- Joins two lengths of suction hose on an underwater sampler, so that the line can be fitted in two pieces.
- Hose: clear polyurethane with a stiff helix, 63 mm bore, 76 mm over the ribs, one rib every 11 mm.
- Live animals up to 45 mm across pass through. The joint may not narrow the bore or offer an edge to catch on.
- The two hoses meet in a straight line; sealant is allowed.
- The pump pulls up to 0.2 bar below the sea outside, which presses the hoses together. Handling on deck pulls them apart.
- Cable ties of 5 mm width should find a plain round surface on it.
- Sea water to 500 m, sun on deck.
- Six a year.

Anything inside the hose would narrow it, so the joint goes outside: a sleeve in which the two ends butt and the 63 mm bore runs on.

The sleeve is 60 mm long. Each hose enters 30 mm, which puts two or three ribs inside it. The bore of 76.2 mm slides over the ribs, and polyurethane sealant fills the hollows between them, which seals the joint and keys the sealant to the hose. The sleeve's own bore is smooth, so against a pull on deck only the sealant's bond to the acrylic holds. Before the hoses go in, the bore must be roughened with 120 grit paper and wiped clean, and the sealant and its primer must be ones that their maker allows on acrylic. Chamfers of 0.8 mm lead the ribs in.

Suction loads the joint the right way. With a wall of 2.9 mm, 0.2 bar from outside means nothing to the sleeve.

It is turned from acrylic tube, which doesn't corrode and needs no mould at six a year. The outside is 82 mm, with a raised band of 88 mm near one end; the plain 32 mm beyond it takes the cable ties.

The part in CadQuery (millimetres):

```python
"""Hose coupling."""

import cadquery as cq

HOSE_D = 76
COUPLING_L = 60

collar = (
    cq.Workplane("XY", origin=(0, 0, 8))
    .circle(88 / 2)
    .extrude(20)
    .faces("<Z or >Z")
    .chamfer(1)
)

result = (
    cq.Workplane("XY")
    .circle(82 / 2)
    .extrude(COUPLING_L)
    .faces("<Z or >Z")
    .chamfer(1)
    .union(collar)
    .cut(cq.Workplane("XY").circle((HOSE_D + 0.2) / 2).extrude(COUPLING_L))
    .faces("<Z or >Z")
    .edges(cq.selectors.RadiusNthSelector(0))
    .chamfer(0.8)
)
```
